Fifty of these a year join a patrol robot's lidar and camera head to the plastic foot of its mast. Heights are from the joint with the foot, which is 80 mm square outside and has a socket 70 mm square and 16 deep; an M4 screw comes in through the middle of each side, 6.5 mm down. The lidar is 82 mm across, with four M4 threads on a 44 mm circle and a cable in the middle. Four 10 mm square posts at ±35 mm carry the camera head and have M4 threads in their ends. Four 2 mm camera cables with 3.5 mm plugs pass down at ±32.5, ±27.5 mm. A 300 N knock on the head acts about 154 mm up. No rain may get in under the lidar.

Plate and spigot in one piece need two set-ups on a five-axis mill, from 6061 plate, and need no joint to seal. The plate is 80 mm square and 7 thick; the spigot is 69.6 mm square and 13 deep, 0.2 mm clear of the socket on each side, with tapped holes for the side screws.

The spigot's corners have a 24 mm radius. With square corners it would cover the post screws and the cable holes; so rounded, both come out beside it. Square to a side, the knock pulls with at most 300 × 147 / 140 = 315 N on each post of one side. The post screws' heads sit in counterbores 4.2 mm deep, with 2.8 mm of metal over them.

An O-ring groove of 58 mm mean diameter encloses the lidar's four screws and the 20 mm cable bore. It is 1.55 mm deep for a 2 mm cord, which squeezes it by 0.45. The camera cables' holes are 4 mm, so their plugs pass, and take slit seals.

CAD program (CadQuery, mm):

```python
"""Lidar deck."""

import math
import cadquery as cq

PITCH = {3: 0.5, 4: 0.7, 5: 0.8, 6: 1, 8: 1.25}
CLEAR = {3: 3.4, 4: 4.5, 5: 5.5, 6: 6.6, 8: 9}
LEAD = 0.5  # lead-in on bores, spigots and shaft ends


def circle(across, count, start=0):
    return [(across / 2 * math.cos(a), across / 2 * math.sin(a)) for k in range(count) for a in [math.radians(start + 360 * k / count)]]


def corners(x, y):
    return [(-x, -y), (-x, y), (x, -y), (x, y)]


MAST_W = 80
FOOT_NECK = 70
DECK_T, DECK_SPIGOT_H, DECK_SCREW_Z, DECK_BORE = 7, 13, -6.5, 20
DECK_ORING, DECK_GROOVE = (56, 2), (2.5, 1.55)  # under the lidar; its groove's width and depth
LIDAR_SCREWS = circle(44, 4, 45)
POST_W = 10
POSTS = corners((MAST_W - POST_W) / 2, (MAST_W - POST_W) / 2)
COAX_HOLES = corners(32.5, 27.5)
COAX_HOLE_D = 4
PLATE_R = 1
SPIGOT_R = 24
DECK_SPIGOT = FOOT_NECK - 0.4
POST_BORE = (7.5, 4.2)  # counterbore for the M4 post screws


def tapped(d, depth):
    """A blind thread in the spigot's +x side; its core hole goes three pitches deeper."""
    side = cq.Workplane("YZ", origin=(DECK_SPIGOT / 2, 0, DECK_SCREW_Z))
    core = side.circle((d - PITCH[d]) / 2).extrude(-(depth + 3 * PITCH[d]))
    return side.circle(d / 2).extrude(-depth).union(core)


middle, (wide, deep) = sum(DECK_ORING), DECK_GROOVE

plate = (
    cq.Workplane("XY")
    .box(MAST_W, MAST_W, DECK_T, centered=(True, True, False))
    .edges("|Z")
    .fillet(PLATE_R)
    .faces("<Z")
    .workplane(origin=(0, 0, 0))
    .pushPoints(POSTS)
    .cboreHole(CLEAR[4], *POST_BORE)
    .faces(">Z")
    .workplane(origin=(0, 0, DECK_T))
    .pushPoints(COAX_HOLES)
    .hole(COAX_HOLE_D)
)

spigot = (
    cq.Workplane("XY")
    .rect(DECK_SPIGOT, DECK_SPIGOT)
    .extrude(-DECK_SPIGOT_H)
    .edges("|Z")
    .fillet(SPIGOT_R)
    .faces("<Z")
    .edges()
    .chamfer(LEAD)
)

deck = (
    plate.union(spigot)
    .faces(">Z")
    .workplane(origin=(0, 0, DECK_T))
    .circle((middle + wide) / 2)
    .circle((middle - wide) / 2)
    .cutBlind(-deep)
    .faces(">Z")
    .workplane(origin=(0, 0, DECK_T))
    .pushPoints(LIDAR_SCREWS)
    .hole(CLEAR[4])
    .faces(">Z")
    .workplane(origin=(0, 0, DECK_T))
    .hole(DECK_BORE)
)

side_hole = tapped(4, 9)
for angle in (0, 90, 180, 270):
    deck = deck.cut(side_hole.rotate((0, 0, 0), (0, 0, 1), angle))

result = deck
```
